- Tube in which a small engraving spindle turns at 16,500 rpm. Datum: its lower end, z up.
- Bearings: two 688 (8 × 16 × 5), at z 0 to 5 and z 74 to 79. Their outer rings slide in; a wave washer, 0.8 high when fitted, pushes the upper one upward with 15 N.
- Between them turns a 10 mm spacer.
- A split clamp, bored 22.2, grips from z 22 to 57.
- A depth ring screws on from below: 3/4-40 thread, 9 mm long, its top edge at z 8; it takes 51 N upward.
- A leaf spring, 8.4 wide, is held by two M2 × 4 screws at x ±2.1, z 17, with its back 10.5 from the axis.
- A pulley turns just above z 79; belt pull about 40 N.
- Brass dust. Volume: 400 a year.

Everything here is round about one axis, so it is turned, from 303 stainless, which keeps its thread and seats clean without plating.

The outside is 22.2 for the clamp. Each end has a seat of 16.008 for a sliding bearing ring. Between them the bore narrows to 14, which leaves 2 mm round the spacer and makes both shoulders: the lower bearing stops at z 5, and the wave washer rests at 73.2. The washer then pulls the shaft up and takes the play out of both bearings. The two seats are cut from opposite ends, so the second has to be trued to the first.

The clamp squeezes only the middle and leaves the seats round.

The thread runs from 0 to 8.5, with a relief up to the shoulder at z 10. Over the lower bearing about 1.1 mm of wall remains under the thread. A flat 10.5 from the axis, from z 10 to 21.5, carries the leaf and ends below the clamp; its 3.5 mm of wall is tapped through.

The part in CadQuery (millimetres):

```python
"""Spindle housing."""

import cadquery as cq

B688 = (8, 16, 5, 10.6)
QUILL_D, QUILL_Z, QUILL_LONG, QUILL_BORE = 22.2, 18, 79, 14
MICRO_THREAD = 19.05
POINTER_R = 10.5
POINTER_Z = 35
POINTER_SCREWS = (-2.1, 2.1)
WAVE_T = 0.8


def turned(profile):
    """A body round the z axis from (diameter, z) points."""
    return cq.Workplane("XZ").polyline([(d / 2, z) for d, z in profile]).close().revolve(360, (0, 0), (0, 1))


QUILL_THREAD, QUILL_SHOULDER, QUILL_FLAT = 8.5, 10, 21.5
QUILL_SEAT = B688[1] + 0.008


def quill_profile():
    seat, relief, top = QUILL_SEAT, MICRO_THREAD - 1, QUILL_LONG - B688[2] - WAVE_T
    return [(seat + 0.6, 0), (MICRO_THREAD - 0.8, 0), (MICRO_THREAD, 0.4), (MICRO_THREAD, QUILL_THREAD), (relief, QUILL_THREAD), (relief, QUILL_SHOULDER), (QUILL_D, QUILL_SHOULDER),
            (QUILL_D, QUILL_LONG - 0.5), (QUILL_D - 1, QUILL_LONG), (seat + 0.6, QUILL_LONG), (seat, QUILL_LONG - 0.3), (seat, top), (QUILL_BORE, top), (QUILL_BORE, B688[2]), (seat, B688[2]), (seat, 0.3)]


pointer_flat = (
    cq.Workplane("XY", origin=(0, -QUILL_D, QUILL_SHOULDER))
    .box(12, QUILL_D - POINTER_R, QUILL_FLAT - QUILL_SHOULDER, centered=(True, False, False))
)
pointer_holes = (
    cq.Workplane("XZ", origin=(0, -POINTER_R, 0))
    .pushPoints([(x, POINTER_Z - QUILL_Z) for x in POINTER_SCREWS])
    .circle(2 / 2)
    .extrude(-4.5)
)

quill = turned(quill_profile()).cut(pointer_flat).cut(pointer_holes)

result = quill
```
